This is the long member of a small robot's frame. Two lie low and carry the wheel drives, two lie above them and carry a deck on cross members. One part should serve all four places; 8 are needed a year.

Measured from the front end:
- Cross members, 20 mm square, butt against the inner face, with their middles at 10 and 410 mm. The frame is 420 mm long.
- Drive plates lie on the outer face, centred at 60 and 360 mm. Each has M4 screws 20 mm either side of its centre, and a 4 mm dowel on the centre that stands 8 mm into the rail. The dowels set the wheelbase.
- Each plate pulls sideways with up to 370 N.
- Users must be able to fix further M4 items anywhere along the length.
- Indoor use, dry and dusty. No dedicated tooling.

Fixing points anywhere along the length call for a slotted section, and eight pieces a year call for a stock one. I use anodised 20 x 20 mm T-slot profile in 6063-T6, sawn to 420 mm. Its 6.2 mm slots take M4 nuts.

Both plates pulling at once, each 50 mm from a cross member, bend the rail with 370 x 50 = 18.5 N m. The section's second moment is about 6,800 mm⁴, so the stress is 18,500 x 10 / 6,800 = 27 MPa, which is low for this alloy.

A slot alone would let the dowels slide along the rail. Two 4.3 mm holes therefore go through the core at 60 and 360 mm. The slot is 6.3 mm deep, so a dowel that stands 8 mm into the rail reaches about 1.7 mm into the core. Both holes are drilled in one clamping on a milling machine, by its readout, so their 300 mm spacing repeats without a jig. The holes lie symmetrically, so the rail fits either way round and on either side.

CAD program (build123d, mm):

```python
"""Side rail."""

import math
from build123d import *

PROFILE = 20
HALF = PROFILE / 2
PROFILE_CORNER = 1.5
PROFILE_BORE = 4.2
SLOT_OPEN, SLOT_WIDE, SLOT_LIP, SLOT_DEEP = 6.2, 12, 1.6, 6.3
PROFILE_WEB = 1.5
LENGTH = 420
WHEELBASE = 300
DOWEL_CLEAR = 4.3
RAIL_HOLES = [(LENGTH + end * WHEELBASE) / 2 for end in (-1, 1)]


def profile_outline():
    """Corners of the section as (x, y, radius), anticlockwise."""
    slant = PROFILE_WEB / math.sqrt(2)
    floor = HALF - SLOT_DEEP
    half_slot = [(HALF, SLOT_OPEN / 2), (HALF - SLOT_LIP, SLOT_OPEN / 2), (HALF - SLOT_LIP, SLOT_WIDE / 2), (SLOT_WIDE / 2 + slant, SLOT_WIDE / 2), (floor, floor - slant)]
    side = [(x, -y, 0) for x, y in half_slot] + [(x, y, 0) for x, y in reversed(half_slot)] + [(HALF, HALF, PROFILE_CORNER)]
    return [(x * c - y * s, x * s + y * c, r) for c, s in ((1, 0), (0, 1), (-1, 0), (0, -1)) for x, y, r in side]


def profile(length):
    with BuildPart() as rail:
        with BuildSketch():
            Polygon(*[corner[:2] for corner in profile_outline()], align=None)
            RectangleRounded(PROFILE, PROFILE, PROFILE_CORNER, mode=Mode.INTERSECT)
            Circle(PROFILE_BORE / 2, mode=Mode.SUBTRACT)
        extrude(amount=length)
    return rail.part


with BuildPart() as rail:
    add(profile(LENGTH))
    with Locations(*[Location((0, 0, z), (0, 90, 0)) for z in RAIL_HOLES]):
        Cylinder(DOWEL_CLEAR / 2, PROFILE, mode=Mode.SUBTRACT)  # through the core, for the drive plates' dowels

result = rail.part
```
